- The body of a flail mulcher's rotor, turning at 2,430 rpm.
- Datum: the rotor's axis and the machine's middle.
- Ends: a turned journal piece is welded into each, with an 8 mm flange outside the tube. The housing's inner faces are at ±735 mm. The bearings stand about 1,536 mm apart. Each is held by two M14 bolts, whose locknuts stand inside the housing, beside the journal piece's flange, and come to within 53 mm of the axis.
- Fourteen flails at 99 mm pitch hang between welded lugs. Their pivots lie 78 mm from the axis, and each flail's eye has a 15 mm radius and must swing freely.
- Each flail pulls outward with about 4.5 kN. Flails, lugs and bolts add about 9 kg per metre.
- Drive torque peaks at about 58 N m; stones strike at random.
- The rotor is balanced after welding. 150 needed a year.

Stiffness at speed governs here, not torque, so the rotor's body is a tube. Standard 101.6 × 5 mm S355 is sawn to length; it welds well to lugs and journals.

With the flails it weighs about 21 kg per metre. On a 1,536 mm span its first bending speed comes to some 5,300 rpm, a little less with the journals' give. That is about twice the running speed.

The diameter is near its upper limit. The flail eyes reach in to 63 mm from the axis, and the tube's surface is at 50.8, which leaves 12 mm. The 127 mm size would touch them. The bearings' locknuts come closer still: they clear the end flanges by 2 mm, and the 114.3 mm size would strike them.

The 5 mm wall gives the lug welds enough metal to carry each flail's pull.

At 1,444 mm long, plus an 8 mm flange at each end, it leaves 5 mm to the housing.

CAD program (CadQuery, mm):

```python
"""Rotor tube. Z runs along the rotor's axis from the tube's right-hand end; the machine's middle is at Z = 722."""

import cadquery as cq

ROTOR_TUBE = (101.6, 5)
ROTOR_HALF = 722
tube = ROTOR_TUBE
length = 2 * ROTOR_HALF

result = (
    cq.Workplane("XY")
    .circle(tube[0] / 2)
    .circle(tube[0] / 2 - tube[1])
    .extrude(length)
)
```
